One small part has to carry the front end of a gauge's pinion and hold the dial concentric with it. Heights are from the rear face of the movement's front plate, forward positive.

The plate is 1 mm thick with a 5.0 mm hole. The pinion's journal is 1.96 mm in diameter from -0.6 to 2.3 mm; behind it is a 3.03 mm shoulder that needs 0.1 mm of end play. Beyond 2.3 mm the shaft tapers. The pointer's hub sits on that taper, and its 2.5 mm pipe reaches back to 4.0 mm, turning with the shaft; the rest of the hub stays beyond 6.1 mm.

The dial, 0.6 mm thick with a 5.1 mm hole, has its back at 2.5 mm. An M5 × 0.5 nut, 1.8 mm thick, clamps it. The scale may sit 0.05 mm off the pinion's axis. Dry rooms; 200,000 a year.

Concentricity decides the process. Bearing, dial seat, thread and tenon are turned in one chucking, so the seat runs true with the bore. The journal can shift 0.02 mm in its bore, though, and on a plain 5 mm seat the dial's 5.1 mm hole could shift another 0.05 mm: the scale could sit 0.07 mm off the pinion's axis, 0.02 mm too much. So the dial seat is 5.06 mm in diameter from the collar to 3.0 mm, just short of the nut. The dial can shift only 0.02 mm on it, and the two shifts add up to 0.04 mm. The brass is a ductile grade, because the rim has to be staked.

A 5.03 mm tenon presses into the plate, and its rim is staked behind to a 5.8 mm bead, 0.3 mm high. A 3.6 mm boss stands 0.5 mm out, proud of that bead, so the pinion's shoulder meets a turned face with 0.1 mm of play.

In front, a 9 mm collar 1.5 mm high brings the dial to its height. The M5 × 0.5 thread runs on to 5.2 mm, 0.3 mm past the nut.

The 2 mm bore bears over 1.9 mm. It then opens to 3 mm, which clears the hub's pipe by 0.25 mm all round and leaves about 0.7 mm of wall under the thread.

The part in FreeCAD (millimetres):

```python
"""Dial bush. The pinion's front bearing, pressed and staked into the front plate; the dial is centred and clamped on it."""

import FreeCAD as App
import Part
from FreeCAD import Vector

PRESS = 0.03
DRILL_POINT = 0.3  # of the diameter
DIAL_W = 32.6
DIAL_T = 0.6
PLATE_W = 15.5
PLATE_T = 1
PLATE_GAP = 13
PIVOT_D = 2
BUSH_D = 5
BUSH_L = 5.2
BUSH_COLLAR = 9
BUSH_CHAMFER = 0.3
BUSH_BOSS, BUSH_BEAD, BUSH_RELIEF = (3.6, 0.5), (5.8, 0.3), (3, 3.5)
BUSH_SEAT = (5.06, 0.5)  # centres the dial, and ends just short of the nut
BACK_W = PLATE_W + PLATE_T
FRONT_W = BACK_W + PLATE_GAP


def rod(diameter, length, z=0):
    """A round feature on the Z axis, from z upward."""
    return Part.makeCylinder(diameter / 2, length, Vector(0, 0, z))


def blind_hole(diameter, length):
    """A drilled hole up the Z axis, as a solid to cut away."""
    point = Part.makeCone(diameter / 2, 0, DRILL_POINT * diameter, Vector(0, 0, length))
    return rod(diameter, length).fuse(point)


bush = rod(BUSH_D, BUSH_L)
top_edge = max(bush.Edges, key=lambda e: e.CenterOfMass.z)
bush = bush.makeChamfer(BUSH_CHAMFER, [top_edge])
bush = bush.multiFuse([
    rod(BUSH_D + PRESS, PLATE_T),
    rod(BUSH_COLLAR, DIAL_W - DIAL_T - FRONT_W - PLATE_T, PLATE_T),
    rod(*BUSH_SEAT, DIAL_W - DIAL_T - FRONT_W),
    rod(*BUSH_BEAD, -BUSH_BEAD[1]),
    rod(*BUSH_BOSS, -BUSH_BOSS[1]),
]).removeSplitter()
bush = bush.cut(rod(PIVOT_D, 2 * BUSH_L, -BUSH_L))
from_top = App.Placement(Vector(0, 0, BUSH_L), App.Rotation(Vector(1, 0, 0), 180))
bush = bush.cut(blind_hole(*BUSH_RELIEF).transformed(from_top.toMatrix()))

result = bush.removeSplitter()
Part.show(result)
```
